The rear end of a pipe crawler's body is closed by a wall that also serves as the operator's panel. Heights are from the ground, sideways positions from the body's middle, left positive.

- It closes a stainless tray: inside width 170 mm, floor at 14 mm, inside corner radius 4 mm, edges at 81 mm. It is joined to the tray for good.
- A 1.5 mm cover goes over it. Outside, the cover is 175 mm wide up to height 167, then slopes to 144 mm wide at 190. A 3 mm foam seal between them is squeezed to 2 mm.
- Display: opening 132 × 64 mm centred at (0, 82); M3 screws at ±73 and ±33 mm from that centre; bezel 158 × 80 mm.
- Stop button at (-24, 164) and key switch at (-60, 143): 22 mm panel parts that mustn't turn.
- Fuse holder, 12 mm, at (14, 164).
- Load: a hand striking the stop button. Splashes and mud.
- 60 a year.

The wall is welded into a stainless tray and stays wet, so it is 304 as well, 3 mm thick. All its features are outlines and holes, which makes it a flat laser blank with no bends.

Below height 84 it is 169.8 mm wide, with 0.1 mm play on each side for welding, and its lower corners have the tray's 4 mm radius. Above that it steps in to 168 mm and follows the cover's slope up to 186.5 mm. That leaves the 2 mm the squeezed seal needs all the way round.

The two 22.3 mm holes have a 3.2 mm notch at the top, which takes the locating lug of the switch and the button. Above the stop button's notch 9.5 mm of plate remains. Between the display opening and the key switch there are about 18 mm, so the panel stays stiff where it is struck. The fuse hole is 12.3 mm and the display's screw holes are 3.4 mm.

The part in build123d (millimetres):

```python
"""Tail plate."""

from build123d import *

PLATE, SKIN, HEAVY, LIGHT = 3, 1.5, 5, 2                    # sheet: chassis, covers, brackets, aluminium shelves
BEND = {PLATE: 4, SKIN: 2, HEAVY: 6.5, LIGHT: 2.5}          # inside bend radius
CLEAR = {3: 3.4, 4: 4.5, 5: 5.5, 6: 6.6, 8: 9}              # ISO 273 medium
PANEL_HOLE, PANEL_NOTCH = 22.3, (3.2, 24.1)                 # IEC 60947-5-1 panel parts, and the notch that keeps them from turning
SMALL_PANEL_HOLE = 12.3                                     # M12 panel parts
BODY_Y, COVER_Y, ROOF_Y = 88, 87.5, 72                      # half widths
BOTTOM_Z = 11
TRAY_Z = 81
SHOULDER_Z = 167
ROOF_Z = 190
FLOOR_Z = BOTTOM_Z + PLATE
WALL_PLAY = 0.1
FOAM, FOAM_GAP = 3, 2                                       # the covers squeeze their seals by a third
COVER_Z = TRAY_Z + FOAM_GAP
DISPLAY_Z = 82
DISPLAY_CUT = (132, 64)
DISPLAY_SCREWS = [(y, DISPLAY_Z + z) for y in (-73, 73) for z in (-33, 33)]
STOP_AT, KEY_AT, FUSE_AT = (-24, 164), (-60, 143), (14, 164)


def outline(corners):
    """A face through corners (u, v), or (u, v, radius) where one is rounded."""
    if sum(a[0] * b[1] - a[1] * b[0] for a, b in zip(corners, [*corners[1:], corners[0]])) < 0:
        corners = corners[::-1]
    with BuildSketch() as sketch:
        Polygon(*[c[:2] for c in corners], align=None)
        for c in corners:
            if len(c) > 2:
                fillet(sketch.vertices().sort_by_distance((*c[:2], 0))[0], c[2])
    return sketch.sketch


def inset(line, by):
    """An open polyline moved to its left."""
    ways = [(Vector(*b[:2]) - Vector(*a[:2])).normalized() for a, b in zip(line, line[1:])]
    lefts = [Vector(-w.Y, w.X) for w in (ways[0], *ways, ways[-1])]
    moved = [Vector(*p[:2]) + (a + b) * by / (1 + a.dot(b)) for p, a, b in zip(line, lefts, lefts[1:])]
    return [(p.X, p.Y) for p in moved]


ROOF = [(COVER_Y, COVER_Z), (COVER_Y, SHOULDER_Z), (ROOF_Y, ROOF_Z), (-ROOF_Y, ROOF_Z), (-COVER_Y, SHOULDER_Z), (-COVER_Y, COVER_Z)]


def wall_edge(cover, gap, foot, radius):
    """The corners of a cross wall's edge, gap inside a cover, from the height foot up and over."""
    inner = inset(cover, SKIN + gap)
    return [(inner[0][0], foot), *[(*p, radius) for p in inner[1:-1]], (inner[-1][0], foot)]


def panel_hole():
    wide, over = PANEL_NOTCH
    with BuildSketch() as sketch:
        Circle(PANEL_HOLE / 2)
        Rectangle(wide, over - PANEL_HOLE / 2, align=(Align.CENTER, Align.MIN))
    return sketch.sketch


SEAL_Z, WALL_Y = TRAY_Z + FOAM, BODY_Y - PLATE - WALL_PLAY


def cross_wall(cover, openings=None):
    """A wall that is welded into the tray; a foam seal lies between its edge and the cover."""
    foot = [(-WALL_Y, SEAL_Z), (-WALL_Y, FLOOR_Z, BEND[PLATE]), (WALL_Y, FLOOR_Z, BEND[PLATE]), (WALL_Y, SEAL_Z)]
    with BuildPart() as p:
        extrude(Plane.YZ * outline(wall_edge(cover, FOAM_GAP, SEAL_Z, 0.5) + foot), PLATE)
        if openings:
            extrude(Plane.YZ * openings, PLATE, mode=Mode.SUBTRACT)
    return p.part


with BuildSketch() as openings:
    with Locations((0, DISPLAY_Z)):
        RectangleRounded(*DISPLAY_CUT, 2)
    with Locations(*DISPLAY_SCREWS):
        Circle(CLEAR[3] / 2)
    with Locations(STOP_AT, KEY_AT):
        add(panel_hole())
    with Locations(FUSE_AT):
        Circle(SMALL_PANEL_HOLE / 2)

result = cross_wall(ROOF, openings.sketch)
```
